A gear motor drives the belt of a timber conveyor through a chain, and this part carries the motor. It lies level between two upright steel cheeks, 188 mm long, with 186 mm between their inner faces. The motor's shaft runs parallel to the cheeks, 90 mm above the part. The motor's feet cover 145 mm across the shaft and 153 mm along it, and have four 9 mm holes, 110 mm apart across and 130 mm along.

To tension the chain, the motor must slide 10 mm each way, square to its shaft, and then stay put. At the rated 121 N·m the chain pulls with 121 / 0.0386 = 3.1 kN, rising at 57° to the level. Its plane lies 50 mm beyond the outer pair of foot holes. There is sawdust everywhere. We need 40 a year.

The chain pulls the motor up and off its seat, so this is a plate in bending, held along both edges. I cut it by laser from 12 mm S235, 186 x 170 mm. It fills the space between the cheeks, is welded to both, and supports the full 153 mm of the feet.

The upward part of the pull is 3.1 × sin 57° = 2.6 kN. Acting 50 mm beyond the outer bolts, it loads that pair with 2.6 × 180 / 130 = 3.6 kN, or 1.8 kN a bolt, up to 48 mm from the cheek. Half the plate, less one slot, is 76 mm wide, so it bends with 1800 × 48 / (76 × 12² / 6) = 47 N/mm². That is low for S235.

Four slots, 9 mm wide for M8 bolts and 29 mm long, give the 10 mm of travel each way. The laser cuts them with the outline, so the plate needs no machining.

The part in CadQuery (millimetres):

```python
"""Motor plate."""

import cadquery as cq

SIDES = (-1, 1)  # near, far
CLEAR = {3: 3.4, 4: 4.5, 5: 5.5, 6: 6.6, 8: 9, 10: 11, 12: 13, 16: 18}  # clearance holes
HELICAL_GEAR_MOTOR_A = 110  # foot holes apart across the shaft
HELICAL_GEAR_MOTOR_B = 130  # foot holes apart along it
MOTOR_HOLES = (HELICAL_GEAR_MOTOR_A, HELICAL_GEAR_MOTOR_B)
MOTOR_PLATE = (186, 170, 12)
MOTOR_SLIDE = 20


def corners(a, b):
    return [(s * a / 2, t * b / 2) for s in SIDES for t in SIDES]


result = (
    cq.Workplane("XY")
    .rect(*MOTOR_PLATE[:2])
    .pushPoints(corners(*MOTOR_HOLES))
    .slot2D(MOTOR_SLIDE + CLEAR[8], CLEAR[8])
    .extrude(-MOTOR_PLATE[2])
)
```
